Design the front shield that carries a servo motor on its machine and holds the main bearing. Measured rearwards from the mounting face, the machine offers an IEC 60072 FF115 seat: a 95 mm pilot bore, and M8 bolts on a 115 mm circle at 45 degrees. A 6203 bearing (40 x 12) sits from 8 to 20 mm, held endwise, with a 40 x 7 lip seal in front of it. The housing begins at 8 mm with a 77.5 mm bore, M4 threads on an 85 mm circle at 45 degrees, and holes for two 5 mm guide pins at 44.5 mm radius, 20 and 200 degrees counter-clockwise, seen from behind. Live coil heads reach forward to 15.6 mm, between 27 and 33 mm radius, and need 3 mm of air. The rotor starts at 23 mm. The bearing brings 720 N sideways for moments and 140 N endwise. It works in dust and splashes; 400 are needed a year.

Pilot, mounting face and bearing seat must run true to each other, so this is a turned part. I cut all three in one chucking from aluminium bar, then mill the outline to 100 mm square.

Seal and bearing share one 40 mm bore, open to the front. The bearing stops on a 34 mm shoulder at 20 mm and is held by a circlip in a 42.5 mm groove, against which the seal also stops. The hub round it is 48 mm outside and ends at 22 mm, 1 mm short of the rotor.

A spigot 6 mm long centres the housing and carries an O-ring in a groove turned to 75 mm. Left solid, it would end 1.6 mm from the coils, so I hollow it out to 72 mm. The M4 heads sink 4.5 mm into the pilot's face, so they don't stand proud of it. The guide pins are pressed 7 mm deep.

The part in CadQuery (millimetres):

```python
"""Flange. The front shield. Bearing, circlip and seal go in from the pilot's side."""

from math import cos, hypot, radians, sin, tan
import cadquery as cq

EDGE, LEAD_IN, DRILL_POINT = 0.3, 0.5, 140
SPIGOT_PLAY = 0.01
CLEARANCE = {2.5: 2.7, 3: 3.4, 4: 4.5}
CORNER_ANGLES = (45, 135, 225, 315)


def polar(r, angle):
    return r * cos(radians(angle)), r * sin(radians(angle))


FLANGE, FLANGE_T, FLANGE_D = 100, 8, 131
BOLT_PCD, BOLT_HOLE = 115, 9
PILOT_D, PILOT_H = 95, 2.5
BOLT_POINTS = [polar(BOLT_PCD / 2, a) for a in CORNER_ANGLES]
FRONT_BEARING = (17, 40, 12)
FRONT_BEARING_Z = 8
SEAL_LEAD_IN, BEARING_STOP_D = 1, 34
BORE_CLIP_GROOVE = 42.5
BORE_CLIP_SLOT = 1.85
FRONT_BEARING_END = FRONT_BEARING_Z + FRONT_BEARING[2]
HUB_D, HUB_END, POCKET_D = 48, 22, 72
FRONT_REGISTER_D, FRONT_SPIGOT_L, FRONT_ORING, FRONT_ORING_Z, FRONT_ORING_W = 77.5, 6, 75, 10, 2.15
FLANGE_SCREW_PCD = 85
FLANGE_M = 4
FLANGE_SINK_D = 7.5
FLANGE_SINK = 4.5
GUIDE_D = 5
GUIDE_DEPTH = 7
GUIDE_AT = 44.5
GUIDE_ANGLES = (20, 200)
FLANGE_SCREW_POINTS = [polar(FLANGE_SCREW_PCD / 2, a) for a in CORNER_ANGLES]
GUIDE_POINTS = [polar(GUIDE_AT, a) for a in GUIDE_ANGLES]
DOWEL_PRESS = -0.02
REAM_STOCK = 0.2
REAM_ROOM = 1


def corners(points):
    """A turned outline with its chamfers worked out, as (diameter, z)."""
    out = []
    for k, (d, z, *size) in enumerate(points):
        if not size:
            out.append((d, z))
            continue
        for d2, z2, *_ in (points[k - 1], points[(k + 1) % len(points)]):
            share = size[0] / hypot((d2 - d) / 2, z2 - z)
            out.append((d + (d2 - d) * share, z + (z2 - z) * share))
    return out


def turned(points):
    outline = [(d / 2, z) for d, z in corners(points)]
    return cq.Workplane("XZ").polyline(outline).close().revolve(360, (0, 0, 0), (0, 1, 0))


def blind_hole(d, depth, core, core_depth):
    """Goes down from z = 0: tapped or reamed to d, below that the drilled core and the drill's point."""
    return turned([(0, 0), (d + 2 * EDGE, 0), (d, -EDGE), (d, -depth), (core, -depth), (core, -core_depth), (0, -core_depth - core / 2 / tan(radians(DRILL_POINT / 2)))])


def dowel_hole(fit, d, depth):
    return blind_hole(d + fit, depth, d - REAM_STOCK, depth + REAM_ROOM)


FRONT_SPIGOT_D, FRONT_SPIGOT_END = FRONT_REGISTER_D - SPIGOT_PLAY, FLANGE_T + FRONT_SPIGOT_L
FLANGE_NOSE = [(HUB_D, HUB_END, LEAD_IN), (HUB_D, FRONT_SPIGOT_END), (FRONT_SPIGOT_D, FRONT_SPIGOT_END, LEAD_IN), (FRONT_SPIGOT_D, FLANGE_T)]
FLANGE_BORE = [(FRONT_BEARING[1], -PILOT_H, SEAL_LEAD_IN), (FRONT_BEARING[1], FRONT_BEARING_END), (BEARING_STOP_D, FRONT_BEARING_END)]

flange = (
    cq.Workplane("XY")
    .rect(FLANGE, FLANGE)
    .extrude(FLANGE_T)
    .intersect(cq.Workplane("XY").circle(FLANGE_D / 2).extrude(FLANGE_T))
    .faces("<Z")
    .edges()
    .chamfer(EDGE)
    .faces(">Z")
    .workplane(origin=(0, 0, FLANGE_T))
    .pushPoints(BOLT_POINTS)
    .hole(BOLT_HOLE)
)

# pilot, hub, spigot with its O-ring groove, and the seat for seal and bearing
flange = flange.union(turned([(0, 0), (0, -PILOT_H), (PILOT_D, -PILOT_H, LEAD_IN), (PILOT_D, 0)]))
flange = flange.union(turned([(0, HUB_END), *FLANGE_NOSE, (0, FLANGE_T)]))
flange = flange.cut(
    cq.Workplane("XY", origin=(0, 0, FRONT_ORING_Z))
    .circle(FRONT_REGISTER_D / 2)
    .circle(FRONT_ORING / 2)
    .extrude(FRONT_ORING_W)
)
mouth = corners([(PILOT_D, -PILOT_H), *FLANGE_BORE])[1:]
flange = flange.cut(turned([(0, -PILOT_H), *mouth, (BEARING_STOP_D, HUB_END), (0, HUB_END)]))
flange = flange.cut(
    cq.Workplane("XY", origin=(0, 0, FRONT_BEARING_Z))
    .circle(BORE_CLIP_GROOVE / 2)
    .extrude(-BORE_CLIP_SLOT)
)

# room for the front coil heads, screws into the housing and seats of the guide pins
flange = flange.cut(
    cq.Workplane("XY", origin=(0, 0, FLANGE_T))
    .circle(POCKET_D / 2)
    .circle(HUB_D / 2)
    .extrude(FRONT_SPIGOT_L)
)
flange = (
    flange.faces("<Z")
    .workplane(origin=(0, 0, -PILOT_H))
    .pushPoints(FLANGE_SCREW_POINTS)
    .cboreHole(CLEARANCE[FLANGE_M], FLANGE_SINK_D, FLANGE_SINK)
)
for x, y in GUIDE_POINTS:
    flange = flange.cut(dowel_hole(DOWEL_PRESS, GUIDE_D, GUIDE_DEPTH).translate((x, y, FLANGE_T)))

result = flange
```
